Two nested springs pass a piston's push to a valve spool and yield when the push grows too large. One piece must carry them as a preloaded unit that can be set on the bench.
- Datum: the spool's flat 16 mm end, which has a 4.1 mm centre hole, 9 mm deep. All lies in an 18.5 mm chamber.
- Springs: outer 16 mm outside, 11 inside; inner 10 outside, 7.2 inside. A shim ring, 11 x 17 mm, goes under the outer one.
- They act over 34 mm against a loose end ring, 2.5 mm thick with a 6.7 mm hole. Preload is 237 N.
- Behind the ring's rear face stands its own collar, 12 mm inside and 4 mm long, open at the rear.
- The collar sits in a piston's pocket, 15.25 mm wide, which ends 7 mm behind the ring's rear face. The ring must be able to move 4 mm towards the spool, then stop solid.
- Runs in oil. 3,000 a year.

The springs must be held at 34 mm before the unit goes in, so the guide is a flange with a long stem, and a clip behind the loose ring holds the preload. It is turned in one piece from free-cutting steel.

The 17 mm flange, 2 mm thick, covers the shim and passes the load straight into the spool's end. A 4 mm spigot, 8 mm long, centres it there.

The stem is 6.5 mm, which clears the inner spring by 0.35 mm all round and slides in the ring's 6.7 mm hole. A groove with a 5 mm root takes a standard 5 mm clip, 11.3 mm across, which fits the 12 mm collar. To let it in from the side, the ring is first pressed 4.5 mm past its place at 34 mm, so that the collar clears the groove. Its shoulder carries 237 N / 13.5 mm² = 18 MPa.

The stem runs 3 mm past the ring's rear face. The pocket is 7 mm deep, so the stem meets its floor after the 4 mm asked for.

The model, in build123d:

```python
"""Limiter guide."""

from build123d import *

GUIDE_D, GUIDE_FLANGE, GUIDE_STEM, GUIDE_TAIL = 17, 2, 6.5, 3
LIMITER_LENGTH = 34
WASHER = 2.5
CLIP_D, CLIP, CLIP_GROOVE = 5, 0.7, 0.8  # DIN 6799
CLIP_AT = GUIDE_FLANGE + LIMITER_LENGTH + WASHER
SPIGOT_D = 4
SPIGOT = 8
UP = (Align.CENTER, Align.CENTER, Align.MIN)


def section(*points):
    """Half the section of a round piece, from (diameter, z) points."""
    with BuildSketch(Plane.XZ) as half:
        with BuildLine():
            Polyline([(d / 2, z) for d, z in points], close=True)
        make_face()
    return half.sketch


def band(root, z0, z1, outside=50):
    return section((root, z0), (outside, z0), (outside, z1), (root, z1))


with BuildPart() as p:
    revolve(section((0, -SPIGOT), (SPIGOT_D - 2, -SPIGOT), (SPIGOT_D, 1.5 - SPIGOT), (SPIGOT_D, 0), (0, 0)), Axis.Z)
    Cylinder(GUIDE_D / 2, GUIDE_FLANGE, align=UP)
    Cylinder(GUIDE_STEM / 2, CLIP_AT + GUIDE_TAIL, align=UP)
    revolve(band(CLIP_D, CLIP_AT + CLIP - CLIP_GROOVE, CLIP_AT + CLIP), Axis.Z, mode=Mode.SUBTRACT)

result = p.part
```
